Right of a gate drive's middle seen from its flange, in room air, this plate's inner face stands 65 mm out and carries a guide rail, loaded 6.1 kN up at 20 mm and 4.5 kN down at 80 mm. In mm from the flange and above the rod axis, the rail brings 6 mm dowels at (28, 21.25) and (71, -21.25) and M4 screws at 9, 39, 75, 128 (22.2) and 9, 60, 94, 128 (-22.2); the cylinder's 9.7 mm posts stand behind it from 136, with M5 threads at 141.5 and 155 (±21); the flange has M6 threads 92 mm out (±23.5) around a 6 mm pin. Cover sheets lie at ±27 with M3 screws at 48 and 110, 68.5 mm out, a shaft with 20 mm clips slides 5.9 mm into the plate, its flag sweeps from 63.5 to 133.5 (2.5) to sensors screwed outside with M3 at 55 and 138 (-7 and 12), a cable clip's M3 screw sits outside at 118.5 (-19.3), height is 60 mm, and 400 are needed a year.

The rail takes the rollers' contact, so the plate can be aluminium. I mill it from 6061 and anodise it. If the dowels alone carried the load, the front one would see (6.1 x 51 + 4.5 x 9) / 43 = 8.2 kN. On 6 x 13.5 mm of hole that is 100 MPa, which 6061-T6 bears.

The plate is 20 mm thick and stands on a foot 15 mm thick that reaches 14 mm outward to the flange's threads. The rail's loads try to tip it about its edge: (4.5 x 80 - 6.1 x 20) / 53.5 = 4.4 kN on one foot screw.

A channel 22 mm high and 6.5 mm deep clears the shaft's clips and screws. In its floor a slot, 76 x 4 mm, lets the flag through and ends 0.7 mm beyond its sweep at the rear.

From 135.5 mm on, the inner side is cut back 10 mm for the cylinder's posts. Ledges 7 mm wide along both edges carry the cover sheets.

The part in CadQuery (millimetres):

```python
"""Sensor plate."""

import cadquery as cq

HEIGHT = 60
PITCH = {3: 0.5, 4: 0.7}
CLEAR = {5: 5.5, 6: 6.6}
PRESS, SLIP = 0.02, 0.02  # a dowel's hole is so much smaller or larger
BOLT_Z = 23.5
PLATE_L, PLATE_T, PLATE_Y = 162, 20, 65
FOOT_T = 15
FOOT_W = 14
FOOT_SCREW_Y = 92
NECK_SCREW_X, NECK_SCREW_Z, NECK_BORE, NECK_SINK = (141.5, 155), 21, 9.5, 5.5
LAP_X, LAP_DEPTH = 135.5, 10  # the cylinder's posts lie between plate and rail
SLOT_X, SLOT_Z, SLOT_L, SLOT_W = 96.2, 2.5, 76, 4
CHANNEL_W, CHANNEL_DEPTH = 22, 6.5  # room for the pins' clips and the flag's screws
SENSOR_X = (55, 138)
SENSOR_PITCH = 19
SENSOR_TAP = 7
FOOT_PIN_D, FOOT_PIN_L = 6, 16  # sets each plate's height on the flange
CLIP_AT = (118.5, -19.3)
GUARD_Z = 27
GUARD_LAP = 7
GUARD_SCREW_X = (48, 110)
GUARD_TAP = 6.5
RAIL_SCREW_X = {1: (9, 39, 75, 128), -1: (9, 60, 94, 128)}
RAIL_ROW = 22.2
RAIL_TAP = 11
DOWEL_X = {1: 28, -1: 71}
DOWEL_ROW = 21.25
DOWEL_D = 6
DOWEL_DEPTH = 13.5
SIDES = (-1, 1)
NECK_SCREWS = [(x, t * NECK_SCREW_Z) for x in NECK_SCREW_X for t in SIDES]
SENSOR_SCREWS = [(x, SLOT_Z + t * SENSOR_PITCH / 2) for x in SENSOR_X for t in SIDES]


def rail_screws(up):
    """Places in x and z. This plate's up is 1; -1 is for a plate on the drive's other side, drawn turned over."""
    return [(x, up * t * RAIL_ROW) for t in SIDES for x in RAIL_SCREW_X[t]]


def dowels(up):
    return [(DOWEL_X[t], up * t * DOWEL_ROW) for t in SIDES]


def on(plane, points, tool):
    """Copies of a tool at points of a plane, pointing against its normal."""
    return (
        cq.Workplane(plane)
        .pushPoints(points)
        .eachpoint(lambda loc: tool.val().moved(loc), useLocalCoordinates=True)
    )


def drilled(d, depth, drill, drill_depth):
    """A bore of so much depth over a deeper drilled hole with a conical end."""
    return (
        cq.Workplane("XZ")
        .polyline(
            [
                (0, 0),
                (d / 2, 0),
                (d / 2, -depth),
                (drill / 2, -depth),
                (drill / 2, -drill_depth),
                (0, -drill_depth - 0.3 * drill),
            ]
        )
        .close()
        .revolve(360, (0, 0, 0), (0, 1, 0))
    )


def core(size):
    """The tap drill for a thread."""
    return round(size - PITCH[size] + 0.001, 1 if size > 3 else 2)


def core_depth(size, depth):
    return depth + 1.6 * PITCH[size]


def tapped(size, depth):
    return drilled(size, depth, core(size), core_depth(size, depth))


def reamed(d, depth):
    """A blind seat for a dowel that goes in so deep."""
    return drilled(d, depth + 0.5, round(d - 0.2, 1), depth + 1.1)


def make_side_plate(up=-1):
    """Its inner face lies on y = 0, and its foot stands out toward -y."""
    foot_y = PLATE_Y - FOOT_SCREW_Y
    plate = (
        cq.Workplane("XY")
        .polyline(
            [
                (0, 0),
                (PLATE_L, 0),
                (PLATE_L, -PLATE_T),
                (FOOT_T, -PLATE_T),
                (FOOT_T, -PLATE_T - FOOT_W),
                (0, -PLATE_T - FOOT_W),
            ]
        )
        .close()
        .extrude(HEIGHT / 2, both=True)
    )
    guard_laps = (
        cq.Workplane("YZ")
        .pushPoints([(0, t * HEIGHT / 2) for t in SIDES])
        .rect(2 * GUARD_LAP, HEIGHT - 2 * GUARD_Z)
        .extrude(PLATE_L)
    )
    lap = (
        cq.Workplane("YZ", origin=(LAP_X, 0, 0))
        .rect(2 * LAP_DEPTH, HEIGHT)
        .extrude(PLATE_L)
    )
    channel = cq.Workplane("YZ").rect(2 * CHANNEL_DEPTH, CHANNEL_W).extrude(PLATE_L)
    plate = plate.cut(guard_laps).cut(lap).cut(channel)

    for t in SIDES:
        edge = cq.Plane((0, -GUARD_LAP / 2, t * GUARD_Z), (1, 0, 0), (0, 0, t))
        plate = plate.cut(on(edge, [(x, 0) for x in GUARD_SCREW_X], tapped(3, GUARD_TAP)))

    plate = (
        plate.copyWorkplane(cq.Workplane("YZ", origin=(FOOT_T, foot_y, 0)))
        .pushPoints([(0, t * BOLT_Z) for t in SIDES])
        .hole(CLEAR[6])
    )
    foot = cq.Plane((0, foot_y, 0), (0, 1, 0), (-1, 0, 0))
    plate = plate.cut(on(foot, [(0, 0)], reamed(FOOT_PIN_D + SLIP, FOOT_PIN_L / 2)))

    plate = (
        plate.copyWorkplane(cq.Workplane("XZ", origin=(0, -PLATE_T, 0)))
        .pushPoints(NECK_SCREWS)
        .cboreHole(CLEAR[5], NECK_BORE, NECK_SINK)
    )

    inner = cq.Plane.named("ZX")
    return plate.cut(
        on(inner, [(z, x) for x, z in rail_screws(up)], tapped(4, RAIL_TAP))
    ).cut(
        on(inner, [(z, x) for x, z in dowels(up)], reamed(DOWEL_D - PRESS, DOWEL_DEPTH))
    )


blank = make_side_plate(1)
slot = (
    cq.Workplane("XZ")
    .center(SLOT_X, SLOT_Z)
    .slot2D(SLOT_L, SLOT_W)
    .extrude(PLATE_T)
)
outer = cq.Plane.named("XZ", origin=(0, -PLATE_T, 0))
plate = blank.cut(slot).cut(on(outer, [*SENSOR_SCREWS, CLIP_AT], tapped(3, SENSOR_TAP)))

result = plate
```
